Holds the tilting end of a robot's wrist and its drive. Datum: middle of the tilt axis; x forward, y left.

- Rear, x −450: forearm flange Ø244 with a Ø180 spigot, 6 mm long, twelve M12 screws on Ø220 and, at y −110, z 0, a Ø10 dowel that stands out 10 mm.
- Tilting unit, 176 mm wide, swings ±130° and carries a Ø200 tool disc whose face is 200 mm from the axis.
- Its steel trunnions run in preloaded taper bearings: right 100 × 140 × 25, outer ring's back at y −107; left 80 × 110 × 20, at y 99.
- Drive on the right, in oil: gear shafts at x −126 and −224, motor at x −305, 130 mm square and 185 mm long, lying across.
- Cables of the tilting unit pass on the left.
- Tooth force up to 25 kN; 5 kN m of bending at the rear flange.
- 5 to 50 °C. 1,200 a year.

Bearing preload settles the material. The two outer rings sit 206 mm apart; over 45 K an aluminium fork would grow 206 × 12 × 10⁻⁶ × 45 = 0.11 mm more than the steel between them, and the preload would swing with it. Ductile iron follows the steel.

I cast the fork on its side, with separate cores for the gap, the motor pocket and the two cheeks. The gap is 180 mm wide, 2 mm clear on each side of the unit. Its throat lies at x −212, because at 130° the tool disc's rim swings back to x −205.

The motor lies behind the throat, between the cheeks, so it adds no width. The right cheek is a gear case with its joint face at y −134; the left one is a dry cable room that opens at y 135. Walls are 8 mm and thicken to 15 mm at the rims for the cover screws. A rib in the gear cheek leads metal from the rear collar to the shaft hubs. Beside this rib, near x −405, the gear case starts at y −98, so the collar's cast bore is no wider than Ø180. At Ø190 it would reach y −94 and leave under 4 mm between the oil and the motor pocket; Ø180 leaves over 8 mm, in either case less whatever the two cores shift. The cheeks' free inner edges are chamfered.

The model, in CadQuery:

```python
"""Wrist fork."""

import math
import cadquery as cq

WAYS = {"+X": (1, 0, 0), "-X": (-1, 0, 0), "+Y": (0, 1, 0), "-Y": (0, -1, 0), "+Z": (0, 0, 1), "-Z": (0, 0, -1)}


def spot(way, level, u, v):
    """The point at level along an axis, and at u, v on the other two."""
    return {"X": (level, u, v), "Y": (u, level, v), "Z": (u, v, level)}[way[1]]


def on(way, level, points=((0, 0),)):
    across = (0, 1, 0) if way[1] == "X" else (1, 0, 0)
    return [cq.Location(cq.Plane(spot(way, level, *p), across, WAYS[way])) for p in points]


def polar(radius, angle, centre=(0, 0)):
    return centre[0] + radius * math.cos(math.radians(angle)), centre[1] + radius * math.sin(math.radians(angle))


def ring(d, count, start=0, centre=(0, 0)):
    return [polar(d / 2, start + 360 * k / count, centre) for k in range(count)]


def pad(u0, u1, v0, v1, r):
    """The corner circles of a rounded rectangle."""
    return [(u1 - r, v0 + r, r), (u1 - r, v1 - r, r), (u0 + r, v1 - r, r), (u0 + r, v0 + r, r)]


def square(centre, side, r):
    return pad(centre[0] - side / 2, centre[0] + side / 2, centre[1] - side / 2, centre[1] + side / 2, r)


def grown(circles, by):
    return [(u, v, r + by) for u, v, r in circles]


def wraps(circles):
    """For a belt laid anticlockwise round circles: the angles at which it meets and leaves each."""
    leaves = [
        math.degrees(math.atan2(b[1] - a[1], b[0] - a[0]) - math.acos((a[2] - b[2]) / math.dist(a[:2], b[:2])))
        for a, b in zip(circles, circles[1:] + circles[:1])
    ]
    return [(leaves[k - 1], leaves[k - 1] + (leaves[k] - leaves[k - 1]) % 360) for k in range(len(circles))]


def belt(circles, way="+Z", level=0):
    arcs = [
        [cq.Vector(*spot(way, level, *polar(c[2], a, c))) for a in (a0, (a0 + a1) / 2, a1)]
        for c, (a0, a1) in zip(circles, wraps(circles))
    ]
    edges = []
    for arc, after in zip(arcs, arcs[1:] + arcs[:1]):
        edges += [cq.Edge.makeThreePointArc(*arc), cq.Edge.makeLine(arc[2], after[0])]
    return cq.Wire.assembleEdges(edges)


def along(circles, count, start=0.0):
    """Points evenly spaced on a belt."""
    line = belt(circles)
    return [(round(p.x, 1), round(p.y, 1)) for p in (line.positionAt((k + start) / count) for k in range(count))]


def centres(a, b):
    """The distance between the shafts of two gears, each given as (module, teeth)."""
    return a[0] * (a[1] + b[1]) / 2


STOCK = 3  # on cast faces that are machined
EDGE_BREAK = 0.5  # the chamfer on cut edges that a hand meets
SNUG = 0.02  # interference of bearing rings and pins
WRIST_GAUGE_D = 6
PITCH = {6: 1, 8: 1.25, 12: 1.75}
BEND_MOTOR_SIDE, BEND_MOTOR_CIRCLE, BEND_MOTOR_PILOT = 130, 140, 95
PINION_TEETH = (1.5, 18)
CASE_RIM = 15
FAST_WHEEL_TEETH, FAST_PINION_TEETH = (1.5, 90), (2, 14)
SLOW_WHEEL_TEETH, SLOW_PINION_TEETH = (2, 84), (3, 14)
BEND_GEAR_TEETH = (3, 70)
FAST_BEARING, SLOW_BEARING = (20, 42, 15), (25, 47, 15)
DRIVE_BEARING, DRIVE_BEARING_Y, SUPPORT_BEARING, SUPPORT_BEARING_Y = (100, 140, 25), -107, (80, 110, 20), 99
CAGE_ROOM = {42: (36, 3), 47: (40, 3), 110: (104, 4), 140: (131, 5)}
WRIST_LENGTH = 450
COLLAR_D = 244
COLLAR_PILOT = 180
COLLAR_SCREWS = ring(220, 12, 15)
COLLAR_THREAD = 25
COLLAR_DOWEL = (10, 20)
COLLAR_DOWEL_R = 110
CHEEK, FORK_GAP, THROAT = [(0, 0, 126), (-325, 0, 92)], 90, -212
CHEEK_SWELL, CHEEK_CHAMFER_END = 1, THROAT + 22  # what the draft adds to the outline at the gap; where the cutter stops short of the throat
FORK_WALL, BEND_FLOOR = 8, -112
BEND_SPLIT = BEND_FLOOR - 22
CABLE_FLOOR = FORK_GAP + FORK_WALL
CLAMP_FLOOR = 104
CABLE_SPLIT = 135
BEND_SLOW_AT = (-centres(BEND_GEAR_TEETH, SLOW_PINION_TEETH), 0)
BEND_FAST_AT = (BEND_SLOW_AT[0] - centres(SLOW_WHEEL_TEETH, FAST_PINION_TEETH), 0)
BEND_MOTOR_AT = (BEND_FAST_AT[0] - centres(FAST_WHEEL_TEETH, PINION_TEETH), 0)
BEND_SHAFTS = [BEND_SLOW_AT, BEND_FAST_AT]
MOTOR_POCKET = [(-229, -88, 5), (-229, 88, 5), (-325, 0, 83)]  # it cores out the corners behind the throat
BEND_SEAL = (95, 120, 12)
SUPPORT_SEAL = (75, 95, 5)
DRIVE_BOSS, SUPPORT_BOSS = DRIVE_BEARING_Y - 21, SUPPORT_BEARING_Y + 30
BEND_COVER_SCREWS = along(grown(CHEEK, -7.5), 14, 0.2)
BEND_DOWELS = along(grown(CHEEK, -7.5), 2, 0.1)
WRIST_COVER_SCREWS = along(grown(CHEEK, -7.5), 8, 0.75)
BEND_PLUGS_AT = [(-150, -62), (-150, 62)]
CHEEK_CLAMPS_AT = [(-130, 38), (-130, -38)]
BEND_GAUGE_AT = (CHEEK[0][2] - 7.5, 0)
BEND_MOTOR_SCREWS = ring(BEND_MOTOR_CIRCLE, 4, 45, BEND_MOTOR_AT)


def spun(points, at=cq.Location()):
    """A solid of revolution from (radius, z) points."""
    return cq.Workplane("XZ").polyline(points).close().revolve(360, (0, 0, 0), (0, 1, 0)).val().moved(at)


def stub(d, z0, z1, at):
    """A cast boss or cored hole of diameter d at z1, which widens toward z0 by its draft."""
    return spun([(0, z0), (d / 2 + abs(z1 - z0) / 40, z0), (d / 2, z1), (0, z1)], at)


def shaft_at(way, centre=(0, 0)):
    return on(way, 0, [centre])[0]


def slab(way, circles, *levels):
    """A body through belts at (level, offset): the offsets give its draft."""
    return cq.Solid.makeLoft([belt(grown(circles, by), way, level) for level, by in levels], True)


def group(solids):
    return cq.Workplane("XY").newObject(solids)


def facing(way, level, circles):
    return cq.Solid.extrudeLinear(belt(circles, way, level), [], cq.Vector(*WAYS[way]) * (STOCK + 1))


def seat(place, d, depth, above=0, lead=0.8):
    r, top = d / 2, above + 0.5
    wall = [(r, -lead), (r + lead + top, top)] if lead else [(r, top)]
    return spun([(0, -depth), (r, -depth), *wall, (0, top)], place)


def bearing_seat(way, level, d, depth, at=(0, 0)):
    """The seat of a taper roller bearing's cup, and the recess in its floor; it also lets a puller behind the cup."""
    place = on(way, level, [at])[0]
    room_d, room_depth = CAGE_ROOM[d]
    return [
        seat(place, d - SNUG, depth, above=1),
        seat(place * cq.Location(cq.Vector(0, 0, -depth)), room_d, room_depth, lead=0),
    ]


def through_holes(places, d, depth):
    tool = spun([(0, -depth - 1), (d / 2, -depth - 1), (d / 2, 1), (0, 1)])
    return [tool.moved(place) for place in places]


def blind_holes(places, d, depth, kind):
    """Tapped or reamed holes, with the deeper drill that opens them."""
    if kind == "tap":
        drill, full = round(d - PITCH[d] + 0.001, 1), depth + 2 * PITCH[d]
    else:
        drill, full = round(d - 0.2, 1), depth + 1
    tip = full + drill / 2 * math.tan(math.radians(20))
    tool = spun([(0, -tip), (drill / 2, -full), (drill / 2, -depth), (d / 2, -depth), (d / 2, 1), (0, 1)])
    return [tool.moved(place) for place in places]


FORK_CUTS = [
    facing("-Y", BEND_SPLIT, grown(CHEEK, 20)),
    *bearing_seat("-Y", DRIVE_BOSS, DRIVE_BEARING[1], DRIVE_BEARING_Y - DRIVE_BOSS),
    *bearing_seat("+Y", SUPPORT_BOSS, SUPPORT_BEARING[1], SUPPORT_BOSS - SUPPORT_BEARING_Y),
    *bearing_seat("-Y", BEND_FLOOR, SLOW_BEARING[1], SLOW_BEARING[2], BEND_SLOW_AT),
    *bearing_seat("-Y", BEND_FLOOR, FAST_BEARING[1], FAST_BEARING[2], BEND_FAST_AT),
    seat(on("-Y", -FORK_GAP - BEND_SEAL[2])[0], BEND_SEAL[1], 14),
    seat(on("-Y", BEND_FLOOR, [BEND_MOTOR_AT])[0], BEND_MOTOR_PILOT, 4 - FORK_GAP - BEND_FLOOR, above=1, lead=0),
    *blind_holes(on("-Y", BEND_SPLIT, BEND_COVER_SCREWS), 6, 14, "tap"),
    *blind_holes(on("-Y", BEND_SPLIT, BEND_DOWELS), 6, 10, "ream"),
    facing("+Y", CABLE_SPLIT, grown(CHEEK, 20)),
    facing("+Y", -FORK_GAP, square(BEND_MOTOR_AT, BEND_MOTOR_SIDE + 6, 32)),
    seat(on("+Y", FORK_GAP + SUPPORT_SEAL[2])[0], SUPPORT_SEAL[1], 7),
    *blind_holes(on("+Y", CABLE_SPLIT, WRIST_COVER_SCREWS), 6, 14, "tap"),
    *blind_holes(on("+Y", -FORK_GAP, BEND_MOTOR_SCREWS), 8, 13, "tap"),
    cq.Workplane("YZ", origin=(-WRIST_LENGTH, 0, 0)).circle(132).extrude(-STOCK - 1).val(),
    seat(on("-X", -WRIST_LENGTH)[0], COLLAR_PILOT, 8),
    *blind_holes(on("-X", -WRIST_LENGTH, COLLAR_SCREWS), 12, COLLAR_THREAD, "tap"),
    *blind_holes(on("-X", -WRIST_LENGTH, [(-COLLAR_DOWEL_R, 0)]), COLLAR_DOWEL[0], COLLAR_DOWEL[1] / 2 + 1, "ream"),
    *through_holes(on("+X", THROAT, [(0, -52), (0, 52)]), 8, 10),  # for the milling fixture
    *through_holes(on("+Y", CABLE_FLOOR, BEND_PLUGS_AT), 20, CABLE_FLOOR - FORK_GAP),
    *through_holes(on("+Y", -FORK_GAP, BEND_PLUGS_AT), 12, -FORK_GAP - BEND_FLOOR),
    *through_holes(on("+Y", CLAMP_FLOOR, CHEEK_CLAMPS_AT), 8, CLAMP_FLOOR - FORK_GAP),
    *through_holes(on("+Y", CABLE_SPLIT, [BEND_GAUGE_AT]), WRIST_GAUGE_D, CABLE_SPLIT - FORK_GAP),
]


def cheek_room(split_y):
    """The hollow of a cheek: a thin wall that widens to the rim for the cover's screws."""
    out = math.copysign(1, split_y)
    room = slab(
        "+Y", CHEEK,
        (out * (FORK_GAP + FORK_WALL), -FORK_WALL - 0.5),
        (split_y - out * 14, -FORK_WALL),
        (split_y - out * 7, 0.2 - CASE_RIM),
        (split_y + out * 5, -0.1 - CASE_RIM),
    )
    holes = [*WRIST_COVER_SCREWS, BEND_GAUGE_AT] if out > 0 else BEND_COVER_SCREWS + BEND_DOWELS
    return cq.Workplane(obj=room).cut(group([stub(13, out * FORK_GAP, split_y, shaft_at("+Y", at)) for at in holes]))


def fork_outside():
    rear = -WRIST_LENGTH - STOCK
    collar = (
        cq.Workplane(obj=spun([(0, rear), (COLLAR_D / 2, rear), (COLLAR_D / 2, -416), (104, -395), (88, -320), (0, -320)], shaft_at("+X")))
        .edges("%CIRCLE")
        .filter(lambda e: -417 < e.Center().x < -394)
        .fillet(12)
    )
    return cq.Workplane(obj=slab("+Y", CHEEK, (BEND_SPLIT - STOCK, 0), (0, 3), (CABLE_SPLIT + STOCK, 0))).union(collar)


def fork_rooms():
    """The gap between the cheeks, the pocket of motor 5 with the collar's bore, the gear cheek and the cable cheek."""
    axis_5, rear = shaft_at("+Y"), -WRIST_LENGTH - STOCK
    gap = (
        cq.Workplane("XY", origin=(THROAT, -FORK_GAP, -140))
        .box(150 - THROAT, 2 * FORK_GAP, 280, centered=False)
        .edges("|Z")
        .fillet(8)
    )
    hubs = [
        stub(d, -FORK_GAP, BEND_FLOOR, shaft_at("+Y", at))
        for d, spots in ((66, BEND_SHAFTS), (26, BEND_PLUGS_AT), (132, [BEND_MOTOR_AT]), (32, BEND_MOTOR_SCREWS))
        for at in spots
    ]
    bore = spun([
        (0, rear), (COLLAR_PILOT / 2 - STOCK, rear), (COLLAR_PILOT / 2 - STOCK, -436), (90, -428),
        (90, -402), (87, -385), (80, -345), (0, -345),
    ], shaft_at("+X"))  # a wider bore would thin the wall to the gear case
    pocket = (
        cq.Workplane(obj=slab("+Y", MOTOR_POCKET, (STOCK - FORK_GAP, 0), (0, 1.8), (CABLE_FLOOR + 1, 0)))
        .union(bore)
        .union(stub(BEND_MOTOR_PILOT - 2 * STOCK - 1.5, -80, BEND_FLOOR - 12, shaft_at("+Y", BEND_MOTOR_AT)))
    )
    rib = slab("+Y", pad(-WRIST_LENGTH, 0, -11, 11, 3), (BEND_FLOOR + 1, 0), (-FORK_GAP, 0.5))  # the rib feeds the hubs from the collar
    gear_cheek = (
        cheek_room(BEND_SPLIT)
        .cut(group([stub(162, -FORK_GAP, DRIVE_BOSS, axis_5), rib, *hubs]))
        .union(spun([
            (0, DRIVE_BOSS - 2), (67, DRIVE_BOSS - 2), (66.5, DRIVE_BEARING_Y - STOCK),
            (57, DRIVE_BEARING_Y - STOCK), (56, 20 - FORK_GAP), (0, 20 - FORK_GAP),
        ], axis_5))
    )
    clamp_boss = spun([(0, 0), (9, 0), (9 + 8 / 6, -8), (0, -8)])
    clamp_bosses = [clamp_boss.moved(place) for place in on("+Y", CLAMP_FLOOR, CHEEK_CLAMPS_AT)]
    cable_cheek = (
        cheek_room(CABLE_SPLIT)
        .cut(group([stub(131, FORK_GAP, SUPPORT_BOSS, axis_5), *clamp_bosses]))
        .union(stub(SUPPORT_SEAL[1] - 2 * STOCK - 1, SUPPORT_BOSS + 4, FORK_GAP - 20, axis_5))
    )
    return gap, pocket, gear_cheek, cable_cheek


def cheek_chamfer(side):
    """What is cut off the free edge of a cheek's inner face."""
    face, behind = side * FORK_GAP, side * (FORK_GAP + 2 * EDGE_BREAK)
    return (
        cq.Workplane("XY", origin=(CHEEK_CHAMFER_END, min(face, behind), -150))
        .box(150 - CHEEK_CHAMFER_END, 2 * EDGE_BREAK, 300, centered=False)
        .cut(slab("+Y", CHEEK, (face, CHEEK_SWELL - EDGE_BREAK), (behind, CHEEK_SWELL + EDGE_BREAK)))
    )


fork = fork_outside()
for room in fork_rooms():
    fork = fork.cut(room)

fork = fork.cut(group(FORK_CUTS))
for end in ("<Y", ">Y", "<X"):
    rim = [edge for face in fork.faces(end).vals() for edge in face.outerWire().Edges()]
    fork = fork.newObject(rim).chamfer(EDGE_BREAK)

result = fork.cut(cheek_chamfer(1)).cut(cheek_chamfer(-1))
```
